The cart's electronics sit on an aluminium plate between four square steel posts, 19 mm wide. Each post needs a small support for the plate: 240 a year.

Use the post's face and the plate's underside as datums. The plate has a 5.8 mm hole 16.5 mm out from the face, on the post's centre line, and is 2.3 mm thick. It slides in sideways with everything wired, so nothing may stand above its underside. It is then held by M5 screws driven from above, and there is no reaching underneath with a spanner. Plate and devices weigh only a few kilos, but a technician's hand may press 100 N on one corner. The posts are painted after all the steelwork is on them.

No spanner can reach below, so the thread has to be in the support itself. That sets the thickness: 4.76 mm steel gives an M5 screw about six turns, where 3 mm sheet would give fewer than four.

The piece is then just a flat tab, 16 x 24 mm, laser-cut from mild steel, tapped, and welded by one end to the post. There is no bend and nothing above its top face, so the plate slides over it freely. At 16 mm it is narrower than the post, which leaves 1.5 mm on each side for the weld.

The M5 hole is 16.5 mm from the post, with 7.5 mm beyond it to the free end. A hand's 100 N at the screw bends the root with 1.65 N m, or 27 MPa. The two free corners are rounded by 4 mm. The thread is masked when the frame is painted.

The part in CadQuery (millimetres):

```python
"""Shelf tab. Its top lies on z = 0, and its foot at the post on y = 0."""

import cadquery as cq

PLATE_T = 4.76
BOARD_R = 4
TUBE = 19.05
POST_Y = 170
RAIL_L = 2 * POST_Y - TUBE
SHELF_TAB, SHELF_SCREW_Y = (16, 24), 144  # the plate lies on a tab at each post

tab = (
    cq.Workplane("XY")
    .center(0, -SHELF_TAB[1] / 2)
    .rect(*SHELF_TAB)
    .extrude(-PLATE_T)
    .edges("|Z")
    .edges("<Y")
    .fillet(BOARD_R)
    .faces(">Z")
    .workplane(origin=(0, SHELF_SCREW_Y - RAIL_L / 2, 0))
    .hole(5)  # M5
)

result = tab
```
